An intermediate gear in a small toy gearbox takes motion from one gear and hands it on, slower, to another. It turns freely on a fixed 2 mm steel pin.

Heights are from the boss that carries it.

- Driven by: an acetal pinion, module 0.5, 10 teeth, profile shift +0.3, 10 mm away, with teeth from 3.45 to 6.75 mm. A crown wheel's web lies over this gear at 6.75 mm.
- Drives: an acetal gear, module 0.6, 24 teeth, profile shift -0.3, 10.2 mm away, with teeth from 0.45 to 3.45 mm. That gear's 2 mm shaft runs on upward past this one.
- Reduction from the driving pinion: 3 to 1.
- A finger of the lid stops it from rising at 6.7 mm.
- Speed about 760 rpm; at motor stall up to 26 mN m, losses ignored.
- Greased once, for life. 60,000 a year.

The two centre distances fix the teeth: 30 of module 0.5 above, 10 of module 0.6 below. Both are moulded as one piece, so no joint has to carry the torque between them.

PA6 is chosen because both mates are acetal, and unlike plastics wear each other less. At stall the small teeth carry 26 / 3 = 8.7 N over 3 mm of width.

The wheel must pass between the driven gear, which ends at 3.45 mm, and the crown's web at 6.75. It is 2.5 mm thick and starts 3.85 mm up, which leaves about 0.4 mm on either side. At 15.7 mm across it also clears the neighbouring shaft. Its profile is shifted inward by 0.3 module to match the driving pinion; the small gear is shifted outward by as much, for stronger roots. The 2.15 mm bore runs along all 6.3 mm.

The part in CadQuery (millimetres):

```python
"""Spur gear. Its foot lies on z = 0, which is 0.05 mm above the boss. SPUR_Z gives its foot, step and top as heights in the toy."""

import math
import cadquery as cq

GEAR_BORE = 2.15
FINE, COARSE, SHIFT, BACKLASH = 0.5, 0.6, 0.3, 0.1  # modules of the fast and the slow stages
PINION_TEETH = 10
SPUR_TEETH = 30
SPUR_Z = (29.6, 33.4, 35.9)


def bore(d, length):
    """A hole for a shaft, with a lead-in at both ends."""
    profile = [(0, 0), (d / 2 + 0.2, 0), (d / 2, 0.3), (d / 2, length - 0.3), (d / 2 + 0.2, length), (0, length)]
    return cq.Workplane("XZ").polyline(profile).close().revolve(360, (0, 0, 0), (0, 1, 0))


def involute(module, count, shift, first):
    """The outline of a 20 degree spur gear whose first tooth points at the angle first."""
    angle, inv = math.radians(20), lambda a: math.tan(a) - a
    pitch = module * count / 2
    base, root, tip = pitch * math.cos(angle), pitch + module * (shift - 1.25), pitch + module * min(shift + 1, 1.1)
    half = lambda r: math.degrees((math.pi / 2 + 2 * shift * math.tan(angle) - BACKLASH / 2 / module) / count + inv(angle) - inv(math.acos(min(base / r, 1))))
    radii = [root + (tip - root) * k / 5 for k in range(6)]
    spot = lambda r, a: (r * math.cos(math.radians(a)), r * math.sin(math.radians(a)))
    outline = cq.Workplane("XY").moveTo(*spot(root, first - half(root)))
    for k in range(count):
        mid, after = first + 360 * k / count, first + 360 * (k + 1) / count
        outline = (
            outline.spline([spot(r, mid - half(r)) for r in radii[1:]], includeCurrent=True)
            .lineTo(*spot(tip, mid + half(tip)))
            .spline([spot(r, mid + half(r)) for r in reversed(radii[:-1])], includeCurrent=True)
        )
        if k < count - 1:
            outline = outline.lineTo(*spot(root, after - half(root)))
    return outline.close()


step, top = (z - SPUR_Z[0] for z in SPUR_Z[1:])
pinion = involute(COARSE, PINION_TEETH, SHIFT, 270 + 180 / PINION_TEETH).extrude(step)
spur = involute(FINE, SPUR_TEETH, -SHIFT, 90).extrude(top - step).translate((0, 0, step))

result = pinion.union(spur).cut(bore(GEAR_BORE, top))
```
